- Four per axis, 1,600 a year: each holds one end of a sealing strip on a moving carriage.
- The strip is polyurethane, 12 mm wide and 0.8 mm thick, stretched by about 1%.
- It lies on a seat at the end of the carriage's rib: 12 mm long, 8 mm wide, 3.3 mm below the load face. A wall closes the inner end.
- The seat has an M2 thread at its centre, 6 mm from the carriage's end.
- The rib runs in a 10 mm slot.
- A flat load plate may cover the seat, so nothing may rise above the load face.
- Strips are replaced in service.

Above the strip, 3.3 − 0.8 = 2.5 mm is left under the load plate. A 2 mm plate uses that and stays 0.5 mm below the face, provided the screw head is sunk. The 2.4 mm hole is therefore countersunk to 4.5 mm.

At 11.6 x 8 mm the clamp covers nearly the whole seat. It leaves 0.2 mm at each end and keeps to the rib's width, so it has the same 1 mm to the slot's sides. The corners are rounded by 1 mm.

I laser cut it from 5052 sheet, then drill, countersink and anodise it. One M2 screw at 0.1 N m presses with 0.1 / (0.2 x 0.002) = 250 N, spread over the strip's end. It comes off with one key when a strip is changed.

The model, in build123d:

```python
"""Band clamp."""

import math
from typing import NamedTuple
from build123d import *

RIB_W = 8
CLAMP_L = 11.6
CLAMP_T = 2
PITCH = {2: 0.4, 2.5: 0.45, 3: 0.5, 4: 0.7}


class Holes(NamedTuple):
    """Like holes: their mouths, the way in, and the size and depth of the finished hole."""
    name: str
    at: list
    way: tuple
    d: float
    depth: float
    kind: str = "drill"  # or "tap", "ream"
    through: bool = False
    counterbore: tuple = ()
    countersink: float = 0

    @property
    def drill_d(self):
        return self.d - {"drill": 0, "ream": 0.1, "tap": PITCH.get(self.d)}[self.kind]

    @property
    def drill_depth(self):
        return self.depth + (0 if self.through else {"drill": 0, "ream": 0.6, "tap": self.d / 2}[self.kind])


CLAMP_HOLE = Holes("screw hole", [(0, 0, CLAMP_T)], (0, 0, -1), 2.4, CLAMP_T, through=True, countersink=4.48)


def outline(corners):
    """A sketch through corners (u, v), or (u, v, radius) where one is rounded."""
    with BuildSketch() as sketch:
        turn = sum(a[0] * b[1] - a[1] * b[0] for a, b in zip(corners, corners[1:] + corners[:1]))
        Polygon(*[c[:2] for c in corners[::1 if turn > 0 else -1]], align=None)
        for u, v, radius in (c for c in corners if len(c) == 3):
            fillet(sketch.vertices().sort_by_distance((u, v, 0))[0], radius)
    return sketch.sketch


def cut_holes(*groups):
    for h in groups:
        mouth = [(h.d, 0)]
        if h.counterbore:
            mouth = [(h.counterbore[0], 0), h.counterbore, (h.d, h.counterbore[1])]
        if h.countersink:
            mouth = [(h.countersink, 0), (h.d, (h.countersink - h.d) / 2)]
        pilot = [(h.drill_d, h.depth), (h.drill_d, h.drill_depth)] if h.drill_depth > h.depth else []
        tip = h.drill_depth + (0 if h.through else h.drill_d / 2 * math.tan(math.radians(20)))
        half = Plane.XZ * outline([(d / 2, z) for d, z in [(0, 0), *mouth, (h.d, h.depth), *pilot, (0, tip)]])
        with Locations(*[Plane(at, z_dir=h.way) for at in h.at]):
            add(Solid.revolve(half.face(), 360, Axis.Z), mode=Mode.SUBTRACT)


def plate(length, width, thickness, radius):
    with BuildPart() as part:
        with BuildSketch():
            RectangleRounded(length, width, radius)
        extrude(amount=thickness)
    return part.part


with BuildPart() as clamp:
    add(plate(CLAMP_L, RIB_W, CLAMP_T, 1))
    cut_holes(CLAMP_HOLE)

result = clamp.part
```
